In a toy robot whose legs swing freely, this part makes one leg go back as the other comes forward, and turns a sensor that reports the stride. It turns on a fixed post along y, 8 mm across at its shoulder at y = 18.15 and tapering to 7.8 mm at its end at y = 8.6; from each side a 4 mm steel pin, parallel to x, reaches in to x = ±11 at y = 13, and moves 3.4 mm up and down as its thigh swings ±15° about the x axis at y = 0, pressing with up to 75 N. The sensor lies at y = 4.45 to 6.55 with a 4 mm D bore, its flat 1.5 mm from the axis toward +x in mid-stride, and a 6 mm hip pin runs along x at y = 0; 100,000 are needed a year, to run without service.

Steel pins slide in this part and it turns on a plastic post, so I choose acetal, moulded and pulled along y.

It is a bar 38 mm long, 9.6 mm high and 2.4 mm thick, with an open fork at each end. The pins stay level while the bar tilts by asin(3.4 / 16) = 12°. Parallel jaws would jam. These are narrowest at x = 16, about 4.5 mm apart, and flare to both sides, so they still pass the 4 mm pin when the bar is tilted.

Beside the hub each arm bends under 75 × 10.2 = 765 N mm. Its section modulus is 2.4 × 9.6² / 6 = 37 mm³, so 21 MPa. The pins lie 3.8 mm behind the bar's middle and also twist it, with 285 / 15.6 = 18 MPa. Acetal carries both.

The hub is 11.6 mm across and 11.3 mm long, which keeps the bar from rocking on the post. Its bore is blind, and the 1.6 mm floor carries the D-shaped stub for the sensor. The stub ends at y = 4.6, clear of the hip pin's surface at y = 3.

The part in CadQuery (millimetres):

```python
"""Hip rocker."""

import math
import cadquery as cq

CORE_DRAFT = 0.55
LEAD_IN = 0.3  # the chamfer that guides a pin into its seat


def tan(degrees):
    return math.tan(math.radians(degrees))


SENSOR_THICK = 2.1
SENSOR_BORE, SENSOR_FLAT = 4, 1.5

PEG_D = 4
ROCKER_PEG = 13  # before the hip's axis
ROCKER_ARM, ROCKER_Y, ROCKER_POST = 16, (6.7, 18), 8  # its hub's end and its front

# Its forks take a pin of each thigh, so that one leg swings back as the other swings forward; it turns the stride's sensor
(end, front), half, reach = ROCKER_Y, 4.8, ROCKER_ARM + 3
back = front - 2.4

rocker = (
    cq.Workplane("XZ", origin=(0, front, 0))
    .rect(2 * reach, 2 * half)
    .extrude(front - back)
    .edges("|Y")
    .fillet(1)
)

# One jaw of a fork, with its nose rounded to a radius of 5
nose = PEG_D / 2
fall = math.atan2(nose - 3.4, ROCKER_ARM - 11)
rise = math.atan2(3 - nose, reach - ROCKER_ARM)
leg = 5 * math.tan((rise - fall) / 2)
jaw = (
    cq.Workplane("XZ", origin=(0, back, 0))
    .moveTo(11, half)
    .lineTo(11, 3.4)
    .lineTo(ROCKER_ARM - leg * math.cos(fall), nose - leg * math.sin(fall))
    .tangentArcPoint((ROCKER_ARM + leg * math.cos(rise), nose + leg * math.sin(rise)), relative=False)
    .lineTo(reach, 3)
    .lineTo(reach, half - 1)
    .tangentArcPoint((reach - 1, half), relative=False)
    .close()
    .offset2D(-0.02)
    .extrude(back - (ROCKER_PEG - 3), taper=0.6)
)
fork = jaw.union(jaw.mirror("XY"))
rocker = rocker.union(fork).union(fork.mirror("YZ"))

hub = (
    cq.Workplane("XZ", origin=(0, front, 0))
    .circle((ROCKER_POST + 3.6) / 2)
    .extrude(front - end, taper=0.6)
)
rocker = rocker.union(hub)

# The stub with the flat that turns a sensor
tip = end - SENSOR_THICK
stub = (
    cq.Workplane("XY")
    .polyline([
        (0, end),
        (SENSOR_BORE / 2 - 0.01, end),
        (SENSOR_BORE / 2 - 0.06, tip + LEAD_IN),
        (SENSOR_BORE / 2 - LEAD_IN, tip),
        (0, tip),
    ])
    .close()
    .revolve(360, (0, 0, 0), (0, 1, 0))
)
flat = (
    cq.Workplane("XY")
    .polyline([
        (SENSOR_FLAT, end + 0.5),
        (SENSOR_FLAT - (SENSOR_THICK + 1.5) * tan(0.8), tip - 1),
        (3, tip - 1),
        (3, end + 0.5),
    ])
    .close()
    .extrude(3, both=True)
)
rocker = rocker.union(stub.cut(flat))

# A cored hole that widens toward its mouth
bore = (
    cq.Workplane("ZX", origin=(0, end + 1.6, 0))
    .circle((ROCKER_POST - 0.05) / 2)
    .extrude(front + 1 - (end + 1.6), taper=-CORE_DRAFT)
)

result = rocker.cut(bore)
```
